Inside a mower's drive tube, of 55.5 mm bore, two shafts meet end to end and must turn as one. Measured from the end of the gearbox shaft, that shaft is 34.97 mm in diameter for 45 mm back, and the other, of 35.94 mm, starts 2.8 mm beyond and keeps that size for 45 mm. Each has a round-ended key 10 mm wide and 36 mm long, with its top 20.5 mm from the axis; the keys' middles lie 21.7 mm back and 25.3 mm beyond. The second shaft is pushed in last, blind, down 0.4 m of tube, and may be drawn out for service; the joint must stay on the gearbox shaft meanwhile. Peak torque is 130 N·m at 1,350 rpm, in oil mist. One per mower: 1,000 a year.

A plain keyed sleeve does this in the least room: 50 mm outside, which leaves 2.7 mm to the tube, and 90 mm long, half on each shaft.

The larger shaft's key is the tighter case. It stands 2.5 mm into the sleeve, of which 2 mm bears below its chamfer, over 26 mm of straight flank. So 130 N·m at 18 mm radius presses with about 140 MPa. C45 bears that unhardened.

The sleeve is turned, with 35 mm bore for the gearbox shaft and 36 mm for the other. One keyway, 10.1 mm wide, is broached right through, so both keys line up without indexing. It leaves 3.6 mm of wall at its corners.

The far end has a lead-in 2 mm long that opens 1.5 mm all round, so the second shaft finds the bore unseen. An M6 grub screw opposite the first key, 23 mm from the gearbox end, keeps the sleeve in place when that shaft is pushed in or drawn out.

CAD program (FreeCAD, mm):

```python
"""Coupling sleeve.

z = 0 is its gearbox end, 44.7 mm back from the end of the gearbox shaft; z runs toward the second shaft, and the keys face +x.
"""

import FreeCAD as App
import Part
from FreeCAD import Vector

B6207 = (35, 72, 17)
PINION_SEAT = 64
SPREAD = 16  # between the gearbox shaft's two bearings
PINION_CLIP = PINION_SEAT + 2 * B6207[2] + SPREAD
KEYED_D = 35
KEY = (10, 8, 36)
COUPLING_AT = PINION_CLIP + 5.5
COUPLING = (50, 90)
SPLIT, CROSS_D = COUPLING_AT + COUPLING[1] / 2, 36

PINION_KEY = SPLIT - 22
SLEEVE_KEYWAY = (KEY[0] + 0.1, KEYED_D / 2 + 3.3)
SLEEVE_SCREW = Vector(0.015 - KEYED_D / 2 - 5, 0, PINION_KEY - COUPLING_AT)  # opposite the key, set with thread locker


def sleeve_blank():
    """One half is bored for the gearbox shaft (the pinion), the other, with a lead-in, for the second (the cross shaft)."""
    r, length = CROSS_D / 2, COUPLING[1]
    outer, bore, edge = COUPLING[0] / 2, KEYED_D / 2, 0.5
    points = [
        (outer - edge, 0),
        (outer, edge),
        (outer, length - edge),
        (outer - edge, length),
        (r + 1.5, length),
        (r, length - 2),
        (r, length / 2),
        (bore, length / 2),
        (bore, edge),
        (bore + edge, 0),
    ]
    profile = Part.makePolygon([Vector(x, 0, z) for x, z in points + points[:1]])
    return Part.Face(profile).revolve(Vector(0, 0, 0), Vector(0, 0, 1), 360)


keyway = Part.makeBox(
    SLEEVE_KEYWAY[1], SLEEVE_KEYWAY[0], COUPLING[1], Vector(0, -SLEEVE_KEYWAY[0] / 2, 0)
)
screw = Part.Face(Part.Wire(Part.Circle(SLEEVE_SCREW, Vector(-1, 0, 0), 3).toShape()))  # M6

sleeve = sleeve_blank().cut([keyway, screw.extrude(Vector(-7, 0, 0)), screw.extrude(Vector(7, 0, 0))])

result = sleeve
Part.show(result)
```
